The shut-off ball of a hand valve for vacuum lines turns through 90° in a 78 mm cavity, between two PTFE seats that have a 50 mm bore and need a sealing band 3 mm wide, cut to whatever radius the ball has. A stem blade, 7.9 mm thick and 23 mm long, reaches down to 32.2 mm from the ball's centre and turns it with up to 15 N·m; when shut, the ball must be free to shift along the pipe toward the evacuated side. The passage is 50 mm, gas must not stay trapped in the cavity while the valve is open, and 2,000 balls a year are needed, fit for 150 °C.

With a 50 mm bore, the diameter is settled by the shut position. The port's edge, rounded by 0.5 mm, must clear the whole seat band. A 72 mm ball leaves 0.1° between port edge and seat lip; 76 mm leaves 6.0°, of which a 3 mm band takes about 4.5. It also clears the cavity by 1 mm.

The slot is 8 mm wide and runs right across, square to the bore. Shut, it therefore lies along the pipe, and the ball can slide on the blade. Its floor at 31.5 mm stays 0.7 below the blade and leaves 6.5 mm of steel over the bore. A 3 mm hole from slot to bore vents the cavity.

More than half of a solid sphere would end as chips, so the blank is investment cast in 304, then turned, slotted, ground and polished for the soft seats.

CAD program (FreeCAD, mm):

```python
"""Ball. The bore lies along Z and the slot faces X; shut, the slot lies along the pipe and lets the ball float."""

from math import sqrt
import FreeCAD as App
import Part
from FreeCAD import Vector

BORE = 50
BALL_D, PORT_R = 76, 0.5  # shut, the seats overlap the ports by 6 degrees
SLOT_W, SLOT_FLOOR, VENT_D = 8, 31.5, 3


def rims(part, *places):
    """The circular edges about Z at these (diameter, height)."""
    circles = [e for e in part.Edges if isinstance(e.Curve, Part.Circle)]
    return [e for e in circles if any(
        abs(2 * e.Curve.Radius - d) + (e.Curve.Center - Vector(0, 0, z)).Length < 1e-3 for d, z in places)]


port = sqrt(BALL_D**2 - BORE**2) / 2
ball = Part.makeSphere(BALL_D / 2)
ball = ball.cut(Part.makeCylinder(BORE / 2, 2 * BALL_D, Vector(0, 0, -BALL_D)))
ball = ball.makeFillet(PORT_R, rims(ball, (BORE, port), (BORE, -port)))

slot = Part.makeBox(BALL_D / 2, BALL_D, SLOT_W, Vector(SLOT_FLOOR, -BALL_D / 2, -SLOT_W / 2))
ball = ball.cut(slot)

# The vent lets the cavity be pumped while the valve is open
vent = Part.makeCylinder(VENT_D / 2, BALL_D / 2, Vector(0, 0, 0), Vector(1, 0, 0))
ball = ball.cut(vent)

result = ball
Part.show(result)
```
